- Upper seat of a coil spring on a vehicle damper; it also sets the spring's preload.
- It runs on the damper body's M30 × 1.5 thread, which is 35 mm long.
- Two springs must fit: 46 mm outside with 7 mm wire, and 50 mm outside with 8.5 mm wire.
- The spring presses on it with up to 4.2 kN.
- A fitter turns it with a pin spanner from above. After that it must not creep under vibration.
- Splashed with mud and water.
- 480 a year.

A threaded collar lets the preload be set after the spring is on. At 4.2 kN the thread's shear is only about 4,200 / (π × 30 × 8 × 0.5) = 11 MPa over 8 mm, so 6061-T6 is enough. It turns quickly from bar, and black anodising keeps the weather off.

The outside is 48 mm. That covers the smaller spring fully, and the larger one overhangs by 1 mm all round, with most of its 8.5 mm wire still supported.

Two 3.5 mm holes on a 39.5 mm circle take the spanner's pins. They go right through, so they can be drilled from one side. They don't drain, since the end coil of either spring lies right under them, so the fitter picks the mud out before putting the pins in. A third hole runs in from the rim at mid-height and breaks into the thread. It takes an M4 set screw, which locks the ring at any height.

The model, in build123d:

```python
"""Spring ring."""

import math
from build123d import *

DAMPER_THREAD = 30
SPRING_SEAT_D = 48
SPRING_RING = 8


def half_section(*corners):
    """Half of a turned piece, from corners (diameter, z) or (diameter, z, chamfer)."""
    with BuildSketch(Plane.XZ) as sketch:
        Polygon(*[(d / 2, z) for d, z, *_ in corners], align=None)
        for d, z, *size in corners:
            if size:
                chamfer(sketch.vertices().sort_by_distance((d / 2, z, 0))[0], size[0])
    return sketch.sketch


def polar(radius, angle, centre=(0, 0)):
    return centre[0] + radius * math.cos(math.radians(angle)), centre[1] + radius * math.sin(math.radians(angle))


def circle_of(pcd, count, start=0):
    return [polar(pcd / 2, start + 360 * k / count) for k in range(count)]


def frame(origin, z_dir=(0, 0, 1), x_dir=None):
    """A place whose z points along z_dir, and whose x lies as near to x_dir as it can."""
    z = Vector(z_dir).normalized()
    x = Vector(x_dir or ((0, 1, 0) if abs(z.X) > 0.9 else (1, 0, 0)))
    return Location(Plane(Vector(origin), x_dir=x - z * x.dot(z), z_dir=z))


def radial(angle, radius, z):
    return frame((*polar(radius, angle), z), (*polar(1, angle), 0), (0, 0, 1))


with BuildPart() as ring:
    revolve(half_section((DAMPER_THREAD, 0), (SPRING_SEAT_D, 0, 0.5), (SPRING_SEAT_D, SPRING_RING, 0.5), (DAMPER_THREAD, SPRING_RING)), Axis.Z)
    with Locations(*circle_of(39.5, 2)):
        Hole(3.5 / 2)
    with Locations(radial(90, SPRING_SEAT_D / 2, SPRING_RING / 2)):
        Hole(4 / 2, 11)

result = ring.part
```
